We need 1,000 boards a year for a needleless 48-channel wafer probe card, leaking at most 30 pA a channel at 5 V in clean-room air up to 85 °C. From the centre of its 25.4 mm needle opening, the tip meets the floor of a card-edge socket at 168.9 mm (slot 99.06 wide, 2 x 24 sprung contacts at 3.96 pitch, for 1.57 ± 0.2 mm cards); nothing wider than the slot may come within 100 mm of the tip, the rest slides in 114.3 mm rails, with 80 mm of room behind the centre, where a 92 x 9 mm adhesive label lies crosswise at 46.4 mm. Each channel needs two solder points toward the tester, two toward the probe and one near the opening with a guard point beside it, all for 0.64 mm wire and some solder-filled, and a gloved finger pulls it out against 30 N.

Picoamp work wants a dry, stable insulator, and 85 °C is easy for FR4, so I take stock 1.6 mm laminate, drilled, plated and routed. The body is 114.3 wide. The tongue is 98.6, which leaves 0.23 a side in the slot, and 103.9 long to clear the 100 mm zone. Its root corners are R0.8 and its tip corners R0.5.

Both faces of the tip are bevelled at 30° over 0.9 mm. The 0.56 nose slips between the springs and the slopes lift them.

One drill size makes all 288 holes, 0.9 mm once plated, with room for the wire. Eight rows of 24 give each channel its four patch points. Around the opening, 48 signal holes at 37.5 radius face 48 guard holes at 40, staggered by half a step, so a 3.6 mm bridge joins any channel to a guard point.

A 16 mm hole at 57.2 takes the finger. The 7.2 mm web behind it sees about 9 MPa at 30 N. The label overhangs the hole's near rim by 1.7, away from the pull.

The part in build123d (millimetres):

```python
"""Card."""

from math import radians, tan
from build123d import *

WIDTH = 114.3  # rails of a 4.5 in card holder
LENGTH = 241.3
THICK = 1.6  # stock laminate for a 0.062 in card-edge socket
TIP_Y = -168.9
END_Y = TIP_Y + LENGTH
SHOULDER_Y = -65
TONGUE_W = 98.6  # for the 3.9 in slot of a 2 x 24 card-edge socket
CORNER_R = 0.5
ROOT_R = 0.8
BEVEL_ANGLE = 30  # lead-in for the socket's springs
BEVEL_L = 0.9
NOSE_T = THICK - 2 * BEVEL_L * tan(radians(BEVEL_ANGLE))
APERTURE_D = 25.4  # 1 in opening for a needle ring or blades; its wall is bare laminate
PULL_D, PULL_Y = 16, 57.2
COLUMNS = 24
PITCH = 0.156 * IN
NUMBERS = [str(n + 1) for n in range(COLUMNS)]  # lower contacts
LETTERS = [*"ABCDEFHJKLMNPRSTUVWXYZ", "AA", "BB"]  # upper contacts, from the right
CHANNELS = [name for pair in zip(NUMBERS, LETTERS) for name in pair]
HOLE_D = 0.9
PATCH_Y = -63.5  # first row of the patch field
ROW_PITCH = 2.54
BANK_PITCH = 6 * ROW_PITCH  # from a probe-side pair of holes to its tester-side pair
SIGNAL_R, GUARD_R = 37.5, 40
STEP = 360 / len(CHANNELS)


def finger_x(channel):
    return ((COLUMNS - 1) / 2 - CHANNELS.index(channel) // 2) * PITCH


def patch_holes(channel):
    """A channel's four patch holes, from the probe side to the tester side."""
    if channel in NUMBERS:
        x, y = finger_x(channel) + PITCH / 4, PATCH_Y
    else:
        x, y = finger_x(channel) - PITCH / 4, PATCH_Y - 2 * ROW_PITCH
    return [(x, y - bank - row) for bank in (0, BANK_PITCH) for row in (0, ROW_PITCH)]


with BuildPart() as card:
    with BuildSketch() as outline:
        with Locations((0, SHOULDER_Y)):
            Rectangle(WIDTH, END_Y - SHOULDER_Y, align=(Align.CENTER, Align.MIN))
            Rectangle(TONGUE_W, SHOULDER_Y - TIP_Y, align=(Align.CENTER, Align.MAX))
        fillet(outline.vertices().group_by(Axis.Y)[1].sort_by(Axis.X)[1:3], ROOT_R)
        for end in (0, -1):
            fillet(outline.vertices().group_by(Axis.Y)[end], CORNER_R)
        Circle(APERTURE_D / 2, mode=Mode.SUBTRACT)
        with Locations((0, PULL_Y)):
            Circle(PULL_D / 2, mode=Mode.SUBTRACT)
    extrude(amount=THICK)

    with BuildSketch(Plane.YZ):
        with Locations((TIP_Y, THICK / 2)):
            Polygon((0, THICK / 2), (0, NOSE_T / 2), (BEVEL_L, THICK / 2), align=None)
            Polygon((0, -THICK / 2), (BEVEL_L, -THICK / 2), (0, -NOSE_T / 2), align=None)
    extrude(amount=WIDTH / 2, both=True, mode=Mode.SUBTRACT)

    with BuildSketch():
        with Locations([hole for channel in CHANNELS for hole in patch_holes(channel)]):
            Circle(HOLE_D / 2)
        with PolarLocations(SIGNAL_R, len(CHANNELS)):
            Circle(HOLE_D / 2)
        with PolarLocations(GUARD_R, len(CHANNELS), start_angle=STEP / 2):
            Circle(HOLE_D / 2)
    extrude(amount=THICK, mode=Mode.SUBTRACT)

result = card.part
```
